The control handle of a rope hoist has a steel plate, 6 mm thick, that carries the load. Two shells close round it; this is the right one. Datum: the plate's middle plane, x forward from the rope's line, z up from a level 2 mm below the underside of the handle's head.

- Gloved one-hand grip below the head, sloping 23 degrees; valves and tubes inside.
- The plate (the program's spine) leaves the head on top at x -13 to 13, and the grip through its open lower end and forward at z -99 to -81.
- Four M3 screws into the left shell at x/z -49/66, -44/46, 6/62 and -48/-50.
- Trigger pin, 5 mm, at 6/16, ending 20 mm out; triggers reach 15.4 mm out.
- Pilot valve with screw heads: x 20 to 48, z 28 to 56, 22 mm out.
- M16 push-button valve at -20/24, facing sideways.
- A 30 mm hose enters sideways at -38/90, ending 30 mm out, with a 32 mm bead on its last 5 mm. The shell takes its pull.
- Knocks and drops; 120 a year.

No lifting load passes through the shell, so it can be plastic; at 120 a year a mould for this shape would not pay. It is sintered from PA12 powder, which is tough and needs no draft, so bosses, ledge and seats are all in one piece.

The wall is 2.5 mm in level section. Square to the skin it is thinner where the head flares out, down to about 1.5 mm low at its front. The grip is an oval of about 37 x 32 mm in level section with both shells closed, which a gloved hand can close round.

Screw bosses of 9 mm stand against the plate or the other shell, with 3.4 mm holes and sunk heads. Another boss, bored 5.4 mm, steadies the end of the trigger pin. The button valve gets a round pad of 32 mm with a flat seat and a 16.4 mm hole. The 29 mm recess for its nut cuts into the skin under the pad. With a pad that ends at the nut's seat, 33 mm from the middle plane, the wall there is under 1 mm for some 10 mm, and in the middle almost nothing. So the pad's 32 mm round runs 3 mm further in, to 30 mm from the middle plane, which leaves a rim of 1.5 mm round the recess.

The hose socket is 38 mm outside. Its inner ledge, 35.3 mm from the middle plane, has a 30 mm hole. The hose's 32 mm bead snaps in behind it, so a tug lands on the ledge and not on the tube fittings.

CAD program (build123d, mm):

```python
"""Right shell."""

from functools import cache
from math import radians, tan
from build123d import *

CLEAR = {3: 3.4, 4: 4.5, 5: 5.5, 6: 6.6, 8: 9, 12: 13.5, 16: 18}  # ISO 273 clearance holes
SPIRAL_D = 30
SPINE_T = 6
EYE_R = 13
GRIP_TOP_X, GRIP_SLANT, GRIP_END = -20, 23, -99
SHELL_WALL, SHELL_BOSS_D = 2.5, 9
HEAD_ROWS = [(2, -41, 24, 24, 20), (12, -48, 42, 35, 22), (34, -55, 55, 42, 22), (68, -60, 58, 43, 22), (98, -62, 55, 41, 22), (111, -55, 47, 33, 20)]  # z, rear, front, half width, corner
GRIP_ROWS = [(GRIP_END, 23, 20), (-90, 22, 19), (-80, 19, 16.5), (-68, 18, 15.5), (-50, 18.5, 16), (-30, 18.5, 16), (-10, 18, 15.5), (8, 21, 18)]  # z, half length, half width
SHELL_SCREWS = [(-49, 66, 29, False), (-44, 46, 29, False), (6, 62, 29, True), (-48, -50, 11, True)]  # x, z, seat, through the spine
HOSE_SOCKET_AT, HOSE_SOCKET_D, HOSE_SOCKET_SPAN, HOSE_END_Y = (-38, 90), 38, (-50, 38), -30
HOSE_BEAD_L = 5
BUTTON_AT = (-20, 24)
BUTTON_PAD_D = 32
BUTTON_PAD_Y = (33, 40)
BUTTON_RIM_L = 3  # the pad runs on past the nut's seat, as a rim that joins it to the skin round the recess
TRIGGER_AT = (6, 16)
TRIGGER_W = 12
TRIGGER_Y = 3.4
TRIGGER_PIN_D = 5
FOOT_BLOCK_Z = (-127, -81)


def rod(at, way, d, length, mode=Mode.ADD):
    with Locations(Plane(at, z_dir=way)):
        Cylinder(d / 2, length, align=(Align.CENTER, Align.CENTER, Align.MIN), mode=mode)


def hole(at, way, d, depth):
    rod(at, way, d, depth, Mode.SUBTRACT)


def brick(x, y, z, mode=Mode.ADD):
    with Locations((min(x), min(y), min(z))):
        Box(*(abs(b - a) for a, b in (x, y, z)), align=Align.MIN, mode=mode)


def grip_x(z):
    return GRIP_TOP_X + z * tan(radians(GRIP_SLANT))


BACK = (0, 1, 0)
FRONT = (0, -1, 0)


@cache
def handle_body(wall):
    """Head and grip, smaller all round by wall; the grip's lower end stays open."""
    with BuildPart() as body:
        for k, (z, rear, front, half, r) in enumerate(HEAD_ROWS):
            end = {0: wall, len(HEAD_ROWS) - 1: -wall}.get(k, 0)
            with BuildSketch(Plane.XY.offset(z + end)):
                with Locations(((rear + front) / 2, 0)):
                    RectangleRounded(front - rear - 2 * wall, 2 * (half - wall), r - wall)
        loft()
        for k, (z, length, width) in enumerate(GRIP_ROWS):
            z += {0: -wall, len(GRIP_ROWS) - 1: wall}.get(k, 0)
            with BuildSketch(Plane.XY.offset(z)):
                with Locations((grip_x(z), 0)):
                    Ellipse(length - wall, width - wall)
        loft()
        near, far = HOSE_SOCKET_SPAN
        rod((HOSE_SOCKET_AT[0], near + wall, HOSE_SOCKET_AT[1]), BACK, HOSE_SOCKET_D - 2 * wall, far - near - 2 * wall)
    return body.part


side = -1

skin, far = handle_body(0), 80
spine_face, trigger_face, ledge = SPINE_T / 2, TRIGGER_Y + TRIGGER_W + 0.4, HOSE_END_Y - HOSE_BEAD_L - 0.3
with BuildPart() as bosses:
    for x, z, _, through in SHELL_SCREWS:
        rod((x, side * spine_face if through else spine_face, z), (0, side, 0), SHELL_BOSS_D, far)
    rod((TRIGGER_AT[0], side * trigger_face, TRIGGER_AT[1]), (0, side, 0), SHELL_BOSS_D, far)
    if side < 0:
        rod((HOSE_SOCKET_AT[0], ledge, HOSE_SOCKET_AT[1]), FRONT, HOSE_SOCKET_D - SHELL_WALL, ledge - HOSE_SOCKET_SPAN[0] - 1)
    add(handle_body(SHELL_WALL / 2), mode=Mode.INTERSECT)
with BuildPart() as shell:
    add(skin)
    add(handle_body(SHELL_WALL), mode=Mode.SUBTRACT)
    brick((-far - 20, far), (0, -side * far), (-120, 140), Mode.SUBTRACT)
    add(bosses.part)
    for x, z in [BUTTON_AT, HOSE_SOCKET_AT] if side > 0 else [BUTTON_AT]:  # seats of the release valves and, on the left, of the vacuum gauge
        rod((x, side * (BUTTON_PAD_Y[0] - BUTTON_RIM_L), z), (0, side, 0), BUTTON_PAD_D, BUTTON_PAD_Y[1] - BUTTON_PAD_Y[0] + BUTTON_RIM_L)
        hole((x, side * BUTTON_PAD_Y[1], z), (0, side, 0), BUTTON_PAD_D - 5, far)
        hole((x, side * BUTTON_PAD_Y[0], z), (0, -side, 0), BUTTON_PAD_D - 3, 9)
        hole((x, 0, z), (0, side, 0), 16.4, far)
    hole((TRIGGER_AT[0], 0, TRIGGER_AT[1]), (0, side, 0), TRIGGER_PIN_D + 0.4, trigger_face + 6)
    brick((-EYE_R - 0.5, EYE_R + 0.5), (-spine_face - 0.3, spine_face + 0.3), (100, 120), Mode.SUBTRACT)  # for the spine's eye
    brick((TRIGGER_AT[0] - 13, TRIGGER_AT[0] + 13), (-trigger_face, trigger_face), (-8, 9), Mode.SUBTRACT)  # for the triggers
    brick((grip_x(GRIP_END), 0), (-spine_face - 0.3, 12.5 if side > 0 else 0), (GRIP_END - 1, FOOT_BLOCK_Z[1] + 2), Mode.SUBTRACT)  # for the spine's foot and, on the left, the vacuum tube
    for x, z, seat, _ in SHELL_SCREWS:
        if side < 0:
            hole((x, spine_face, z), FRONT, CLEAR[3], far)
            hole((x, -seat, z), FRONT, 6.2, far)
        else:
            hole((x, spine_face, z), BACK, 4, 10)  # for an M3 insert
    if side < 0:
        hole((HOSE_SOCKET_AT[0], HOSE_END_Y, HOSE_SOCKET_AT[1]), FRONT, SPIRAL_D, far)

result = shell.part
```
